- Last resort when a robot's column overruns its travel: this part gives way, so that the castings don't.
- It stands on a flat cast lug with an M8 thread in the middle, and is changed after a crash.
- Its other end carries a bought polyurethane plug: 38 across, 8 thick, with a shank 9 long for a bore of 34.
- From the lug to the plug's front: 92 mm. The neighbours leave a width of about 45.
- It must bear 35 kN from the drive again and again without yielding.
- In a crash it must take 3.0 kJ, with no more than about 60 kN on the lug.
- Two in each robot, 4,000 a year.

A tube that folds up under load gives a nearly even force, which uses a short stroke best: 3.0 kJ at 59 kN needs 51 mm. The cup is 84 long, so with the plug it fills the 92, and its folds are full after some 55 mm: 3.2 kJ at that force.

The wall is 2.4, with a bore of 33.3, to spare the lug. If its folds closed quite flat, they would take 6 x 310 MPa x 2.4 x √(35.7 x 2.4) = 41 kN over the 79 mm above the floor, or 3.3 kJ. Spent in 55 mm, that is about 59 kN. The thinner mouth takes only 27 kN over its 10 mm, so the whole cup takes 69 x 41 + 10 x 27 = 3,100 J, or 3.1 kJ. A wall of 3 would take 57 kN and 4.5 kJ in the same way: spent in 55 mm, that is about 82 kN, 22 more than the lug may get.

It is turned from 6061-T6 bar of 38.1 mm. With a wall of 2.4 the section is 269 mm², and the drive's 35 kN gives 130 MPa.

The mouth is bored to 34 for the plug, 10 deep, and turned down to 37.6 outside over the same length, which thins the wall there to 1.8. At 202 mm² it sees 173 MPa from the drive, still well under yield. As the weakest place it starts the first fold at the free end. The folding force is an estimate, to be tested on samples. These must show the first peak too.

The mouth is turned down for the sake of that peak. With the bar's full 38.1 outside it would yield only at about 64 kN, too much for the lug; at 37.6 it yields at about 56 kN.

The folds stand out some 5 mm all round. That makes the crushed cup about 48 across, where 45 is free, and it would rub on the round wall of the base beside it: the wall comes within 23 of the cup's axis, and the folds reach 24. So the base's designer is asked for a flat in that wall where it comes nearest, 3 mm deep, some 70 long and 30 high, level with the cup's axis. It leaves the folds 2 mm. The lug can't stand further out instead: on that side the harness's clamp swings past, only 26 from the cup's axis.

A floor 5 thick, with a 9 mm hole, takes one M8 screw from inside.

CAD program (build123d, mm):

```python
"""Crush cup."""

from collections import namedtuple
from functools import cache
from math import acos, sin, tan
from build123d import *

EDGE = 0.5  # lead-in of the mouth, for the plug
CLEARANCE = {3: 3.4, 4: 4.5, 5: 5.5, 6: 6.6, 8: 9, 10: 11, 12: 13.5, 16: 17.5}
Buffer = namedtuple("Buffer", "d length thread stud")
A1_BUFFER, CUP_WALL, CUP_FLOOR, CUP_MOUTH, PLUG_NOSE = Buffer(38.1, 92, 8, 15), 2.4, 5, (34, 10), 8
MOUTH_D = 37.6  # the mouth's outside: it yields at about 56 kN, which keeps the first peak down


def outline(points):
    """A face through (x, y) or (x, y, corner radius)."""
    corners = []
    for before, here, after in zip((points[-1], *points), points, (*points[1:], points[0])):
        p = Vector(here[:2])
        if len(here) < 3 or not here[2]:
            corners.append([p])
            continue
        u, v = (Vector(before[:2]) - p).normalized(), (Vector(after[:2]) - p).normalized()
        half = acos(u.dot(v)) / 2
        corners.append([p + u * (here[2] / tan(half)), p + (u + v).normalized() * (here[2] / sin(half) - here[2]), p + v * (here[2] / tan(half))])
    edges = []
    for corner, following in zip(corners, (*corners[1:], corners[0])):
        if len(corner) == 3:
            edges.append(Edge.make_three_point_arc(*corner))
        if (corner[-1] - following[0]).length > 1e-6:
            edges.append(Edge.make_line(corner[-1], following[0]))
    face = Face(Wire(edges))
    return face if face.normal_at().Z > 0 else -face


def spin(profile, place=Location(), mode=Mode.ADD):
    """Revolves (r, z) or (r, z, corner radius) about z of a place."""
    return revolve(place * (Plane.XZ * outline(profile)), Axis(place.position, Plane(place).z_dir), mode=mode)


CUP_L = A1_BUFFER.length - PLUG_NOSE


def crush_cup_profile():
    """Its mouth is thinner, and starts the first fold."""
    r, hole, (mouth, depth) = A1_BUFFER.d / 2, CLEARANCE[A1_BUFFER.thread] / 2, CUP_MOUTH
    return [(hole, 0), (r, 0), (r, CUP_L - depth), (MOUTH_D / 2, CUP_L - depth), (MOUTH_D / 2, CUP_L), (mouth / 2 + EDGE, CUP_L), (mouth / 2, CUP_L - EDGE), (mouth / 2, CUP_L - depth), (r - CUP_WALL, CUP_L - depth - 4), (r - CUP_WALL, CUP_FLOOR), (hole, CUP_FLOOR)]


@cache
def make_crush_cup():
    with BuildPart() as cup:
        spin(crush_cup_profile())
    return cup.part


result = make_crush_cup()
```
